- Fixed axle of a locking shoulder joint; the arm's link turns round it.
- Datum: middle of the toothed wheel, outboard positive.
- Swing arm's lug, −37 to −21: hexagon bore 10.1. The axle must sit there without play and come out with a spanner. Free room inboard: 16 mm.
- Loose collar, −21 to −2.75: bore 12.05.
- Toothed wheel, −2.75 to 2.75: hexagon bore 13.1.
- Plain bush, 3 to 12: bore 16.04.
- Damper, 12 to 20, and spring drum, 20.2 to 23.8: hexagon bores 8.1. The drum must not come off; its 15 mm cup is free up to 25.7.
- A 3 mm cable passes along the axis in soft sleeving, 5 outside.
- Torque between wheel and lug: 20 N m, 40 in proof. Sideways bending: 30 N m.
- Damp. 1,200 a year.

Everything is threaded on from the two ends, so the diameters fall away from a 16 mm journal in the middle. Its shoulder bears on the wheel. An M8 locknut beyond the lug, on a washer 16 across and 1.6 thick that bridges the hexagon bore, then clamps wheel, collar and lug in one stack. The wheel's hexagon is 5.2 mm long, shorter than the wheel is thick, so that the nut really grips it.

The shaft is turned from quenched and tempered 42CrMo4, and three hexagons are milled: 13 for the wheel, 10 for the lug, 8 for damper and drum. A groove at the outer end takes an 8 mm circlip inside the drum's cup.

The 4.8 mm bore squeezes the sleeving and holds it. At 40 N m the 10 mm hexagon, reckoned as a tube, sees about 215 MPa of shear. The 30 N m of bending puts 30,000 / 93 = 320 MPa on it if the collar takes no share. The thinnest place is the thread's relief, 6.4 mm across over the 4.8 bore: a nut tightened to 8 N m pulls about 5 kN, or 355 MPa. Nickel plating protects the journal.

The clamp alone does not take out the play. Friction carries 5,000 × 0.15 × 7 mm = 5 N m through the collar, and at most as much again through the axle. With a nut tightened on an unloaded link, 20 N m would therefore turn the hexagons, 0.1 mm slack in their bores, until their flanks bear: up to 1° from the middle in the lug and 0.9° in the wheel. So the nut is tightened, at every refit too, while the link is locked, level and weighed down with 20 N m: 6.8 kg hung 300 mm from the axle. The nut's own 8 N m is too little to lift the flanks off again. The flanks then already bear the way the arm loads them, and under that load the axle sits without play; an upward torque beyond the clamp's friction would still shift them. If only the collar holds, 17 N of lift at the same 300 mm is enough. The shift is up to 2 × (1 + 0.9) = 3.8°, or 20 mm there, and the next full load drops the link back as far.

The model, in OpenSCAD:

```openscad
// Lift shaft. Hollow for the cable; hexagons in the swing arm, the ratchet wheel, and the damper and spring drum; the outer journal; a groove for the circlip.

$fn = 96;
eps = 0.01;

POD_OFFSET = 128; // swing pin to the pod's seam, which lies in the wheel's middle, at z = 0
WHEEL_T = 5.5;
WHEEL_HEX = 13;
HEX_CORNERS = 14.6;
JOURNAL = 16;
END_PLAY = 0.25;
OUTER_BUSH_L = 9; // bears 8 kN
OUTER_HUB = WHEEL_T / 2 + END_PLAY + OUTER_BUSH_L; // the plate's hub ends with the bush, so far from the seam
RUNNING = 0.05;
SHAFT_D = 12;
SHAFT_HEX = 10;
SHAFT_THREAD = 8;
SHAFT_BORE = 4.8;
SHAFT_ENDS = [-49, 25.5];
CIRCLIP_GROOVE = 7.6;
CIRCLIP_SLOT = 0.9;
CIRCLIP_EDGE = 0.8;
DAMPER_HEX = 8;
ARM_LUG = [91, 107];

LUG_Z = [for (x = ARM_LUG) x - POD_OFFSET]; // the swing arm's lug along the lift shaft
SHAFT_HEX_Z = [LUG_Z[0] + 0.5, LUG_Z[1] + 1];
SHAFT_RELIEF = 6.4;
SHAFT_RELIEF_L = 2;
WHEEL_HEX_Z = [0.3 - WHEEL_T / 2, WHEEL_T / 2]; // the hexagon is shorter than the wheel is thick, so that the nut clamps the wheel
JOURNAL_END = OUTER_HUB - 0.3;
DAMPER_CORNERS = 9;
CIRCLIP_Z = SHAFT_ENDS[1] - CIRCLIP_EDGE - CIRCLIP_SLOT;
SHAFT_TIP = DAMPER_HEX - RUNNING;

// The round parts, and the core through the hexagons
SHAFT_PROFILE = [
    [0, SHAFT_ENDS[0]],
    [SHAFT_THREAD - 1.6, SHAFT_ENDS[0]],
    [SHAFT_THREAD, SHAFT_ENDS[0] + 0.8],
    [SHAFT_THREAD, SHAFT_HEX_Z[0] - SHAFT_RELIEF_L],
    [SHAFT_RELIEF, SHAFT_HEX_Z[0] - SHAFT_RELIEF_L],
    [SHAFT_RELIEF, SHAFT_HEX_Z[1]],
    [SHAFT_D - RUNNING, SHAFT_HEX_Z[1]],
    [SHAFT_D - RUNNING, WHEEL_HEX_Z[1]],
    [JOURNAL - RUNNING, WHEEL_HEX_Z[1]],
    [JOURNAL - RUNNING, JOURNAL_END - 0.5],
    [JOURNAL - 1, JOURNAL_END],
    [CIRCLIP_GROOVE, JOURNAL_END],
    [CIRCLIP_GROOVE, CIRCLIP_Z + CIRCLIP_SLOT],
    [SHAFT_TIP, CIRCLIP_Z + CIRCLIP_SLOT],
    [SHAFT_TIP, SHAFT_ENDS[1] - 0.2],
    [SHAFT_TIP - 0.4, SHAFT_ENDS[1]],
    [0, SHAFT_ENDS[1]]
];

// The hexagons' corners, turned
ARM_PROFILE = [
    [0, SHAFT_HEX_Z[0]],
    [SHAFT_HEX, SHAFT_HEX_Z[0]],
    [SHAFT_D - RUNNING, SHAFT_HEX_Z[0] + 1],
    [SHAFT_D - RUNNING, SHAFT_HEX_Z[1] + eps],
    [0, SHAFT_HEX_Z[1] + eps]
];
WHEEL_PROFILE = [
    [0, WHEEL_HEX_Z[0]],
    [HEX_CORNERS, WHEEL_HEX_Z[0]],
    [HEX_CORNERS, WHEEL_HEX_Z[1] + eps],
    [0, WHEEL_HEX_Z[1] + eps]
];
DAMPER_PROFILE = [
    [0, JOURNAL_END - eps],
    [DAMPER_CORNERS, JOURNAL_END - eps],
    [DAMPER_CORNERS, CIRCLIP_Z - 0.5],
    [SHAFT_TIP, CIRCLIP_Z],
    [0, CIRCLIP_Z]
];

// A round piece from its half section, [diameter, z].
module turned(profile) {
    rotate_extrude()
        polygon([for (p = profile) [p[0] / 2, p[1]]]);
}

// A turned piece with six flats.
module hexagon(flats, profile) {
    intersection() {
        turned(profile);
        translate([0, 0, SHAFT_ENDS[0] - 1])
            cylinder(h = SHAFT_ENDS[1] - SHAFT_ENDS[0] + 2, r = flats / 2 / cos(30), $fn = 6);
    }
}

difference() {
    union() {
        turned(SHAFT_PROFILE);
        // 0.1 slack in their bores: the nut is tightened with the locked link weighed down by 20 N m, so that the flanks of the first two bear
        hexagon(SHAFT_HEX, ARM_PROFILE);
        hexagon(WHEEL_HEX, WHEEL_PROFILE);
        hexagon(DAMPER_HEX, DAMPER_PROFILE);
    }
    translate([0, 0, SHAFT_ENDS[0] - 1])
        cylinder(h = SHAFT_ENDS[1] - SHAFT_ENDS[0] + 2, d = SHAFT_BORE);
}
```
